A servo reads its output angle with a potentiometer, whose shaft ends in a flat blade. This insert joins the blade to the steel output shaft. Any lost motion shows up as steering error.

Datum: the shared axis, z 0 at the mouth of the shaft's pocket, z up into it.

- Pocket: 3.2 (x) by 4.0 (y), corners R0.8, 5.1 deep, closed at the top. The insert must stay in by itself and not project from the mouth.
- Blade: 1.6 thick in y, cut from a 3 mm shaft, z -0.25 to 2.15, tip chamfered 0.3.
- The potentiometer resists with 2 mN m.
- The output shaft floats 0.2 along the axis, and the blade must be able to follow.
- Travel ±90 degrees, between stops at ±95, constantly reversing, up to 60 °C.
- 20,000 a year.

No play but free sliding means a light spring grip, so the insert is moulded in acetal, which is springy and slides well on the blade.

Its base, 0.8 high, is 0.05 larger than the pocket each way and holds by its press. Below it a fork 3.8 long is 0.05 clear a side and tapers 1.5 degrees, which gives the jaws room to spread. Pressed flush with the mouth, the insert leaves 0.5 above it for the gate's stub.

The slot is 1.7 wide, but a lip on each jaw narrows it to 1.5. The 1.6 blade spreads each jaw by 0.05, and I estimate 8 N a side. The slot is only 2.7 deep, which keeps the jaws stiff in twist, and its round end spreads the bending. It runs straight through in x, so the mould opens that way. Creep at 60 °C will relax some of the grip.

The part in CadQuery (millimetres):

```python
"""Coupler. Origin: the middle of its base, where the fork begins. The jaws are drawn free, each closer than the blade by JAW_GRIP."""

import math

import cadquery as cq

LEAD_IN = 0.3
EDGE = 0.1
KEY_L = 3.2
KEY_W = 4
KEY_R = 0.8
KEY_PRESS = 0.05
BLADE_T = 1.6
COUPLER_BASE, FORK_L, FORK_ROOM, FORK_TAPER = 0.8, 3.8, 0.05, 1.5  # under its pressed base it tapers clear of the pocket, so that the jaws can give
JAW_L, JAW_GAP, JAW_GRIP, JAW_LIP = 2.7, 1.7, 0.05, 0.4  # each presses with 8 N

inner, lip = JAW_GAP / 2, BLADE_T / 2 - JAW_GRIP


def key_section(room):
    """The key's outline, smaller by room on every side."""
    return cq.Sketch().rect(KEY_L - 2 * room, KEY_W - 2 * room).vertices().fillet(KEY_R - room)


base = (
    cq.Workplane("XY")
    .placeSketch(key_section(-KEY_PRESS / 2))
    .extrude(COUPLER_BASE)
    .faces(">Z")
    .chamfer(2 * EDGE)
)

tip_room = FORK_ROOM + FORK_L * math.tan(math.radians(FORK_TAPER))
fork = (
    cq.Workplane("XY")
    .placeSketch(
        key_section(FORK_ROOM),
        key_section(tip_room).moved(cq.Location(cq.Vector(0, 0, -FORK_L))),
    )
    .loft(ruled=True)
)

# the slot, with a lip on each jaw
jaw = [
    (inner, 0),
    (lip, LEAD_IN),
    (lip, LEAD_IN + JAW_LIP),
    (inner, 2 * LEAD_IN + JAW_LIP),
    (inner, JAW_L - inner),
]
slot = (
    cq.Workplane("YZ", origin=(0, 0, -FORK_L))
    .polyline(jaw + [(-y, z) for y, z in reversed(jaw)])
    .close()
    .extrude(KEY_L, both=True)
    .moveTo(0, JAW_L - inner)
    .circle(inner)
    .extrude(KEY_L, both=True)
)

result = base.union(fork).cut(slot)
```
